Each key of a laboratory instrument needs a contact that closes with a click and opens by itself. Its 19 keys, at 1,500 instruments a year, make 28,500 contacts.

- Circuit board: a gold-plated ring pad takes a rim 8 mm across, and a second pad lies at its centre. The contact rests on the ring and joins the two when pressed.
- Adhesive tape, 13 x 5 x 0.05 mm, holds it down from above.
- A rubber nub with a 2 mm flat tip presses the middle. At rest the tip is 0.55 mm above the board and must not touch the tape.
- The whole key should work at 2 to 3 N, part of which bends the rubber.
- It carries only the small current of a scanned key matrix, indoors at 5 to 40 °C.

A shallow steel dome is spring, contact and click in one piece. At 28,500 a year it is stamped from hard 301 strip, crowned in a press and nickel-plated.

The dome is 8 mm across to stand on the ring pad, 0.05 mm thick, and its hollow rises 0.25 mm. That rise is five times the thickness, so the crown snaps through under load, where a flatter disc would only sag. The snap should come at about 1.8 N, which leaves some of the key's 2 to 3 N for the rubber. This is an estimate, to be tested.

The rise also sets the travel. The crown meets the centre pad after 0.25 mm, when the dome is about flat. It can't turn inside out, so it springs back when the finger lifts.

Dome and tape together are 0.25 + 0.05 + 0.05 = 0.35 mm high. The nub at 0.55 mm therefore clears them by 0.2 mm at rest.

The model, in FreeCAD:

```python
"""Key dome. Its rim stands on a ring pad, and its crown snaps through onto the pad in the middle."""

import math

import FreeCAD as App
import Part
from FreeCAD import Vector

DOME_D = 8
DOME_T = 0.05
DOME_RISE = 0.25


def dome_form(lift):
    """All that lies under a dome's hollow face, raised by lift."""
    r = DOME_D / 2
    sphere_r = (r**2 + DOME_RISE**2) / (2 * DOME_RISE)
    half = math.asin(r / sphere_r) / 2
    top = Vector(0, 0, DOME_RISE + lift)
    mid = top + Vector(sphere_r * math.sin(half), 0, sphere_r * (math.cos(half) - 1))
    rim = Vector(r, 0, lift)
    arc = Part.Arc(top, mid, rim).toShape()
    sides = Part.makePolygon([rim, Vector(r, 0, -1), Vector(0, 0, -1), top])
    profile = Part.Face(Part.Wire([arc] + sides.Edges))
    return profile.revolve(Vector(0, 0, 0), Vector(0, 0, 1), 360)


dome = dome_form(DOME_T).cut(dome_form(0))

result = dome
Part.show(result)
```
